- The handle-like body of a robot's welding torch. It holds the live inner body and keeps everything outside it dead.
- Datum: the front of the sensor behind the torch; distances run forward.
- Sensor: a 32 mm recess, 4.5 mm deep behind the datum, centres the housing.
- Clamp: 32 mm bore from 0 to 24 mm. A 4 mm pin at 12 mm stands 2 mm into that bore and sets the angle.
- Inner body: brass, 20.06 mm across up to 52 mm, then a 24 mm nose to 66 mm. It is pressed in from the front and carries 350 A at 60 % duty.
- A hand nut, thread M32 × 1.5, pulls the torch's live neck against that nose. It pulls through an insulating bush, which keeps it off the neck.
- Load: up to 12 N m of bending before the sensor gives way. Heat and spatter.
- Yearly: 300.

This piece has to insulate, stay stiff when warm and carry a thread. Phenolic laminate does all three and turns well, so it is made from bar.

The rear 28 mm are 32 mm across: 4 mm enter the sensor's recess and 24 mm fill the clamp. A 40 mm shoulder then stops against the clamp's front, so the torch always returns to the same length. A keyway 4.02 mm wide and 2.5 mm deep, open to the rear, slides over the pin and leaves 3.5 mm of insulation beneath it.

The front 16 mm are 32 mm across again and carry 12.5 mm of M32 thread. Because the thread is cut here and not on the brass, and the bush keeps the nut off the neck, the nut is not live. The bore is 20 mm for the press fit and opens to 24.2 mm round the nose. That leaves 3 mm under the thread, the weakest place: 12 N m on about 1,590 mm³ is 7.6 MPa, little for this laminate. The nose ends flush with the housing at 66 mm, so the neck seats on brass.

The model, in FreeCAD:

```python
"""Torch housing."""

import FreeCAD as App
import Part
from FreeCAD import Vector


LEAD_IN = 0.5
PIN_PLAY = 0.02
TOOL_PIN = 4
SENSOR_PILOT = 4
KEYWAY_DEPTH = 2.5
HOLDER_L = 24
HANDLE_GRIP_D, HANDLE_D, HANDLE_L, HANDLE_SHOULDER, BODY_D, BODY_NOSE, BODY_NOSE_D = 32, 40, 52, 50, 20, 14, 24
NUT_THREAD = 32


def turned(profile):
    """A solid of revolution about Z; corners are (diameter, height)."""
    corners = [Vector(d / 2, 0, z) for d, z in profile]
    face = Part.Face(Part.makePolygon(corners + corners[:1]))
    return face.revolve(Vector(0, 0, 0), Vector(0, 0, 1), 360)


def stepped(start, *steps, lead=LEAD_IN, bore=False):
    """The corners of a turned contour from steps of (diameter, where it ends), with a chamfer at both ends."""
    corners, way = [], 2 * lead if bore else -2 * lead
    for d, end in steps:
        corners += [(d, start), (d, end)]
        start = end
    (d0, z0), (d1, z1) = corners[0], corners[-1]
    return [(d0 + way, z0), (d0, z0 + lead), *corners[1:-1], (d1, z1 - lead), (d1 + way, z1)]


def slot(x, bottom, top, r):
    """An upright slot with round ends, drawn at x in the YZ plane."""
    a, b = Vector(x, -r, bottom), Vector(x, -r, top)
    c, d = Vector(x, r, top), Vector(x, r, bottom)
    return Part.Face(Part.Wire([
        Part.LineSegment(a, b).toShape(),
        Part.Arc(b, Vector(x, 0, top + r), c).toShape(),
        Part.LineSegment(c, d).toShape(),
        Part.Arc(d, Vector(x, 0, bottom - r), a).toShape(),
    ]))


end = HANDLE_L + BODY_NOSE
outside = stepped(-SENSOR_PILOT, (HANDLE_GRIP_D, HOLDER_L), (HANDLE_D, HANDLE_SHOULDER), (NUT_THREAD, end), lead=1)
inside = stepped(-SENSOR_PILOT, (BODY_D, HANDLE_L), (BODY_NOSE_D + 0.2, end), bore=True)
housing = turned(outside + inside[::-1])

keyway = slot(HANDLE_GRIP_D / 2 - KEYWAY_DEPTH, -SENSOR_PILOT - TOOL_PIN, HOLDER_L / 2 + 1, (TOOL_PIN + PIN_PLAY) / 2)
housing = housing.cut(keyway.extrude(Vector(2 * KEYWAY_DEPTH, 0, 0)))

result = housing.removeSplitter()
Part.show(result)
```
